To make a robot fingertip curl together with the joint before it, a connecting piece runs between two 2 mm pins, ground 0.02 mm oversize. With the finger straight and the middle joint's pivot as datum, one pin stands 4.57 mm toward the palm and 2.03 mm back toward the knuckle; the other, on the fingertip, stands 4.56 mm toward the back of the hand and 24.92 mm outward. The piece pushes with up to 134 N, works in a slot 1.7 mm wide in the fingertip, and in a full fist its centre line comes within 3.3 mm of the centre of the fingertip's own 2 mm pivot pin. It runs greased and indoors; 800 are needed a year.

The pins' positions give the length: √(9.13² + 26.96²) = 28.46 mm between eyes. A straight, flat bar does the job, so I cut it by laser from 304 stainless sheet and ream both eyes afterwards, because a laser-cut hole is too rough for a bearing.

Sheet of 1.5 mm leaves 0.1 mm on each side in the slot. The bar is 2.4 mm wide between 4.4 mm eyes. At full eye width it would pass the pivot pin with less than 0.2 mm to spare in a fist; at 2.4 mm it keeps about 1.1 mm.

The load is a push, so buckling matters more than stress. The bar sees 134 / (2.4 × 1.5) = 37 MPa, far below the 205 MPa or so at which annealed 304 yields. Euler's formula would put buckling at about 1,600 N, but that is 440 MPa, past yield, so it doesn't hold for so stocky a bar. Johnson's formula does: 205 × (1 − 205 / (4 × 440)) = 181 MPa, or about 650 N, nearly five times the load. The eyes are 2.05 mm, for 0.03 mm of play, with about 1.2 mm of metal round them. Radii of 2 mm blend eyes and bar.

The model, in build123d:

```python
"""Finger link, lying flat. The origin is the centre of the eye next to the middle joint, on the bar's underside, and not that joint's pivot; X runs to the fingertip's eye."""

import math
from build123d import *

PRESS = 0.02  # a bush or pin is this much larger than its seat
RUN = 0.03  # play of a pin in a bush or eye
PIN = 2
PIN_EYE = PIN + PRESS + RUN
MIDDLE = 28


def polar(radius, angle, centre=(0, 0)):
    """A point (y, z) of the straight finger seen from the side: y toward the back of the hand, z outward; the angle counts from z toward the palm."""
    return centre[0] - radius * math.sin(math.radians(angle)), centre[1] + radius * math.cos(math.radians(angle))


SPRING_PIN = polar(5.5, -124)
ANCHOR_RADIUS, ANCHOR_ANGLE = 5, 114
LINK_ANCHOR, LINK_PIN = polar(ANCHOR_RADIUS, ANCHOR_ANGLE), SPRING_PIN  # from the middle pivot and from the end pivot
LINK_THICKNESS, LINK_WIDTH, LINK_EYE, LINK_BLEND = 1.5, 2.4, 4.4, 2
ADD = Mode.ADD
CUT = Mode.SUBTRACT
FAR = 60
ALL = (-FAR, FAR)
AXES = {"x": (Plane.YZ, 1), "y": (Plane.XZ, -1), "z": (Plane.XY, 1)}


def sketch_plane(axis, at):
    plane, way = AXES[axis]
    return plane.offset(way * at)


def raise_sketch(sketch, axis, span, mode):
    extrude(sketch, amount=span[1] - span[0], dir=[float(axis == a) for a in "xyz"], mode=mode)


def rounds(axis, span, centres, d, mode=ADD):
    with BuildSketch(sketch_plane(axis, span[0])) as circles:
        with Locations(*centres):
            Circle(d / 2)
    raise_sketch(circles.sketch, axis, span, mode)


def shifted(point, along):
    return point[0], point[1] + along


FINGER_LINK = math.dist(LINK_ANCHOR, shifted(LINK_PIN, MIDDLE))


def link_outline(length):
    with BuildSketch(mode=Mode.PRIVATE) as outline:
        with Locations((0, 0), (length, 0)):
            Circle(LINK_EYE / 2)
        with Locations((length / 2, 0)):
            Rectangle(length, LINK_WIDTH)
        fillet([v for v in outline.vertices() if abs(abs(v.Y) - LINK_WIDTH / 2) < 0.01], LINK_BLEND)
    return outline.sketch


length = FINGER_LINK

with BuildPart() as part:
    extrude(link_outline(length), amount=LINK_THICKNESS)
    rounds("z", ALL, [(0, 0), (length, 0)], PIN_EYE, CUT)

result = part.part
```
